Lower half of an inspection drone's hull, 200 a year, IP55. Datum: hull centre; x left, y aft, z above ground.

- Upper half: bonded on at z 483, where the plan is 326 wide, y −330 to 288.
- Six arm sockets, 60° apart from +x: lower halves 34.2 wide, 24.1 deep. The hull ends at radius 262 (sides), 342 (front), 392 (rear). Latch screws cross the seam.
- Two packs, 66 × 104, enter through the tail at x ±40, z 352 to 456; a door closes on three M4.
- Flat belly at z 340, under an aluminium frame with M4 threads: legs, four each on 22 × 40 at x ±101.7, y ±88; payload, x ±40, y −130, −90, −50, −10; boom, x ±40, y 114, 186.
- Nose underside z 417: panel and radar on eight M3.
- Stereo camera, payload socket and cables pass the belly; a 20 mm sensor sits in each rear flank.

Landing: 510 N a leg.

The hull must be light, closed to water and open to many neighbours. Glass-filled nylon, injection moulded with a 2.5 mm wall, gives the stubs, stepped nose and seam in one piece. The sides slope and the stubs have 1.5° of draft, so it leaves the mould upward.

The seam is a half-lap: a rebate 3 mm deep inside the rim takes the upper half's tongue and glue. Small notches in it clear the latch screws.

Two doorways, each about 70 × 108 mm in the sloping tail wall, leave an 11 mm post between the packs. They widen outward, so a slide can form them.

The eight nose inserts sit in blind bosses, which let no water through. Belly, door and sensor holes are drilled in a jig after moulding. The M4 holes are 4.5 mm, only 0.25 mm of room a side, and must match the metal frame over 316 mm. The leg loads go into that frame; the belly is only clamped.

CAD program (CadQuery, mm):

```python
"""Lower hull."""

import math
import cadquery as cq


def sin(angle):
    return math.sin(math.radians(angle))


def cos(angle):
    return math.cos(math.radians(angle))


def tan(angle):
    return math.tan(math.radians(angle))


def both(*points):
    """The points and their mirror images across x = 0."""
    return [(side * p[0], *p[1:]) for p in points for side in (1, -1)]


def grid(dx, dy, x=0, y=0):
    return [(x + i * dx / 2, y + j * dy / 2) for j in (-1, 1) for i in (-1, 1)]


CLEAR = {2: 2.4, 2.5: 2.9, 3: 3.4, 4: 4.5, 5: 5.5}  # ISO 273 medium
BOND = 0.1  # glue line
DRAFT = 1.5
LAP = 3  # the half-lap along every bonded seam
ARM_Z = 483
BELLY_Z = 340
CHIN_Z = 417
HULL_WALL, HULL_CORNER, HULL_EDGE, WAIST = 2.5, 12, 8, 66
BEAM = (ARM_Z, 104, -314, 16, 163, 108, 288)
LOWER_LEVELS = [BEAM, (475, 103.5, -313.5, 16, 162.5, 107.5, 287.5), (358, 94, -286, 5, 151, 92, 248.5), (BELLY_Z, 83, -278, 4, 140, 82, 242.5)]
BAY_TOP_Y, BAY_FOOT_Y = -205, -172  # the sloping front of the battery bay
FLOOR_Z = BELLY_Z + HULL_WALL
DOOR_W = 150
DOOR_Z0 = 351
DOOR_Z1 = 458
MULLION_W = 12
DOOR_SCREWS = [*both((84, 26)), (0, -38)]
BELLY_HOLES = [(0, -156), (0, 150), (92, 135), (-100, 42), (0, 20)]  # cable ways
GROMMET_HOLE, INSERT_HOLE, INSERT_DEPTH = 14, 4, 8
SIDE_SENSOR_D = 20
JOINT_R = {"Side": 266, "Front": 346, "Rear": 396}
ARMS = [(0, "Side", -1, -65), (60, "Rear", -1, -60), (120, "Rear", 1, -125), (180, "Side", 1, 65), (240, "Front", 1, -25), (300, "Front", -1, 15)]
ARM_W = 40
ARM_H = 54
ARM_R = 16
FLANGE_T = 3
STUB_GAP = 0.8
LATCH_SCREWS = (-24, -33)
SKID_X = 297
SKID_Z = 15
STRUT_Y = 88
SPLAY = 31
LEG_L = (BELLY_Z - SKID_Z) / cos(SPLAY)
LEG_X = SKID_X - LEG_L * sin(SPLAY)
LEG_SCREWS = grid(22, 40)
PACK_X = 40
STEREO_SCREWS = both((PACK_X, 20))
PANEL_SCREWS, RADAR_SCREWS = both((50, -286), (58, -222)), grid(38, 36, 0, -252)
PAYLOAD_SCREWS = grid(80, 80, 0, -90)
PAYLOAD_Y = -50
PAYLOAD_SOCKET = (0, -28)
PAYLOAD_POSTS = grid(80, 80, 0, PAYLOAD_Y)  # free for a further payload: 4 x M4 on an 80 square
BOOM_Y = 150
PYLON_SCREWS = grid(2 * PACK_X, 72, 0, BOOM_Y)


def mirrored(half):
    return [*half, *[(-x, y) for x, y in reversed(half)]]


def rods(points, diameter, z0, z1, plane="XY"):
    """Cylinders square to a plane, for bosses and holes."""
    return cq.Workplane(plane).workplane(offset=z0).pushPoints(points).circle(diameter / 2).extrude(z1 - z0)


def slab(x0, x1, width, z0, z1, y=0):
    return cq.Workplane("XY").box(x1 - x0, width, z1 - z0, centered=(False, True, False)).translate((x0, y, z0))


def half_oval(plane, base, height, radius, wall=0):
    """Half of an arm's section, standing on the parting with draft. With a wall: the room inside, which reaches past the parting."""
    half, top, past = base / 2 - wall, height - wall, 1 if wall else 0
    points = mirrored([(half + past * tan(DRAFT), -past), (half - top * tan(DRAFT), top)])
    face = cq.Face.makeFromWires(cq.Wire.makePolygon([cq.Vector(x, y, 0) for x, y in points], close=True))
    face = face.fillet2D(radius - wall, [v for v in face.Vertices() if v.Y > 1])
    return face.moved(plane.location)


CENTRE = [(0, 0)]


def hull_level(level, inset=0, lift=0):
    z, nose_x, nose_y, bulge, half, tail_x, tail_y = level
    side = [(nose_x - 0.8 * inset, nose_y + inset), (half - inset, -WAIST), (half - inset, WAIST), (tail_x - 0.8 * inset, tail_y - inset)]
    outline = (
        cq.Workplane("XY", origin=(0, 0, z + lift))
        .polyline(mirrored(side))
        .threePointArc((0, nose_y - bulge + inset), side[0])
        .wire()
    )
    face = cq.Face.makeFromWires(outline.val())
    face = face.fillet2D(HULL_CORNER - inset, [v for v in face.Vertices() if abs(v.Y) > 2 * WAIST])
    return face.fillet2D(60 - inset, [v for v in face.Vertices() if abs(v.Y) < 2 * WAIST])


def stub(bearing, kind, side, wall):
    """Half of an arm stub: straight round the socket, flaring into the hull."""
    end = JOINT_R[kind] - FLANGE_T - STUB_GAP + (1 if wall else 0)
    flare = {"Side": [(196, 0), (180, 1), (168, 5), (156, 15), (146, 17)]}.get(kind, [(302, 0), (282, 1.5), (260, 6), (235, 12), (190, 15)])
    outward = cq.Vector(cos(bearing), sin(bearing), 0)

    def section(r, grow):
        rise = grow if side < 0 else 0.6 * grow
        plane = cq.Plane((r * cos(bearing), r * sin(bearing), ARM_Z), (-side * sin(bearing), side * cos(bearing), 0), (cos(bearing), sin(bearing), 0))
        return half_oval(plane, ARM_W + 2 * grow, ARM_H / 2 + rise, ARM_R + 0.8 * grow, wall)

    root = cq.Solid.makeLoft([section(*row).outerWire() for row in flare])
    straight = cq.Solid.extrudeLinear(section(*flare[0]), outward * (end - flare[0][0]))
    return cq.Workplane(obj=root).union(cq.Workplane(obj=straight))


def lower_body(wall=0):
    """The hull below the parting; with a wall, the room inside it."""
    beam, band, bilge, belly = LOWER_LEVELS
    lean = (BAY_FOOT_Y - BAY_TOP_Y) / (CHIN_Z - BELLY_Z)
    back = wall * math.hypot(1, lean)
    levels = [hull_level(beam, wall, 1 if wall else 0), hull_level(band, wall, 0.2 * wall), hull_level(bilge, 1.04 * wall, 0.3 * wall), hull_level(belly, 0.65 * wall, wall)]
    body = (
        cq.Workplane(obj=cq.Solid.makeLoft([level.outerWire() for level in levels], True))
        .faces("<Z")
        .edges()
        .fillet(HULL_EDGE - wall)
    )
    # the step under the nose
    step = (
        cq.Workplane("YZ", origin=(-200, 0, 0))
        .polyline([(-400, BELLY_Z - 10), (BAY_FOOT_Y + back + 10 * lean, BELLY_Z - 10), (BAY_TOP_Y + back - wall * lean, CHIN_Z + wall), (-400, CHIN_Z + wall)])
        .close()
        .extrude(400)
        .edges("|X")
        .edges(">Z")
        .edges(">Y")
        .fillet(4 + wall)
    )
    body = (
        body.cut(step)
        .faces(cq.selectors.BoxSelector((-1, -400, BELLY_Z + wall + 1), (1, 0, CHIN_Z + wall + 1)))
        .edges()
        .filter(lambda e: e.BoundingBox().xlen < 200 or e.Center().z < CHIN_Z - 10)
        .fillet(5 - wall)
    )
    stubs = [stub(bearing, kind, -1, wall).val() for bearing, kind, *_ in ARMS]
    return body.union(cq.Workplane("XY").newObject(stubs))


def tail_plane():
    """The outer face of the tail, its origin in the middle of the doorway."""
    high, low = LOWER_LEVELS[1:3]
    lean, z = (high[6] - low[6]) / (high[0] - low[0]), (DOOR_Z0 + DOOR_Z1) / 2
    return cq.Plane((0, low[6] + lean * (z - low[0]), z), (-1, 0, 0), (0, 1, -lean))


def flank_plane(side):
    """The outer face of a rear flank, at its middle."""
    (a, b), (c, e) = [(cq.Vector(side * level[4], WAIST, level[0]), cq.Vector(side * level[5], level[6], level[0])) for level in LOWER_LEVELS[1:3]]
    return cq.Plane((a + b + c + e) * 0.25, normal=(b + e - a - c).cross(a + b - c - e) * side)


TAIL, FLANKS = tail_plane(), [flank_plane(1), flank_plane(-1)]
LEG_SPOTS = [(side * LEG_X, y) for side in (1, -1) for y in (-STRUT_Y, STRUT_Y)]
LEG_HOLES = [(x + dx, y + dy) for x, y in LEG_SPOTS for dx, dy in LEG_SCREWS]
BELLY_SCREWS = [*LEG_HOLES, *PAYLOAD_SCREWS, *PAYLOAD_POSTS, *PYLON_SCREWS]


def doorway(side):
    """One of the two battery openings in the tail, which widen outward."""
    inner, outer = [
        cq.Sketch().rect((DOOR_W - MULLION_W) / 2 + 2 * grow, DOOR_Z1 - DOOR_Z0 + 2 * grow).vertices().fillet(4 + grow)
        for grow in (0, 1)
    ]
    return (
        cq.Workplane("XZ", origin=(side * (DOOR_W + MULLION_W) / 4, 228, TAIL.origin.z))
        .placeSketch(inner, outer.moved(cq.Location(cq.Vector(0, 0, 228 - 292))))
        .loft()
    )


def latch_holes():
    """Notches in the parting for the latches' screws."""
    return [
        slab(JOINT_R[kind] + x - 2, JOINT_R[kind] + x + 2, 6, ARM_Z - LAP, ARM_Z + 2, flank * 19).rotate((0, 0, 0), (0, 0, 1), bearing)
        for bearing, kind, flank, _ in ARMS
        for x in LATCH_SCREWS
    ]


def parting_faces(inset):
    """The plan of hull and stubs at the parting, made smaller by inset."""
    faces = [hull_level(BEAM, inset)]
    parting = cq.Face.makePlane(1000, 1000, cq.Vector(0, 0, ARM_Z), cq.Vector(0, 0, 1))
    for bearing, kind, *_ in ARMS:
        turn = cq.Location(cq.Vector(0, 0, 0), cq.Vector(0, 0, 1), bearing)
        faces += [face.moved(turn) for face in stub(0, kind, 1, inset).val().intersect(parting).Faces()]
    return faces


def insert_bosses(points, z, way):
    """Bosses behind a wall whose outer face lies at z."""
    cone = cq.Solid.makeCone(4.2, 3.9, INSERT_DEPTH, cq.Vector(0, 0, 0), cq.Vector(0, 0, way))
    spots = [cq.Location(cq.Vector(x, y, z + way * (HULL_WALL - 0.5))) for x, y in points]
    return cq.Workplane("XY").newObject([cone.moved(spot) for spot in spots])


def insert_holes(points, z, way):
    """Blind, so that no water gets past the inserts."""
    return rods(points, INSERT_HOLE, z - way, z + way * INSERT_DEPTH)


NOSE_INSERTS = ([*PANEL_SCREWS, *RADAR_SCREWS], CHIN_Z, 1)


def lower_moulding():
    lap = [cq.Solid.extrudeLinear(face, cq.Vector(0, 0, -LAP)) for face in parting_faces(HULL_WALL / 2 - BOND)]
    body = (
        lower_body()
        .cut(lower_body(HULL_WALL))
        .cut(cq.Workplane("XY").newObject(lap))
        .union(insert_bosses(*NOSE_INSERTS))
    )
    for tool in [doorway(1), doorway(-1), insert_holes(*NOSE_INSERTS), *latch_holes()]:
        body = body.cut(tool)
    return body


part = lower_moulding()
for points, diameter in ((BELLY_SCREWS, CLEAR[4]), (STEREO_SCREWS, CLEAR[3]), (BELLY_HOLES, GROMMET_HOLE), ([PAYLOAD_SOCKET], 8.2)):
    part = part.cut(rods(points, diameter, BELLY_Z - 1, FLOOR_Z + 1))
part = part.cut(rods(DOOR_SCREWS, 6, -4, 1, TAIL))
for flank in FLANKS:
    part = part.cut(rods(CENTRE, SIDE_SENSOR_D + 0.2, -4, 1, flank))

result = part
```
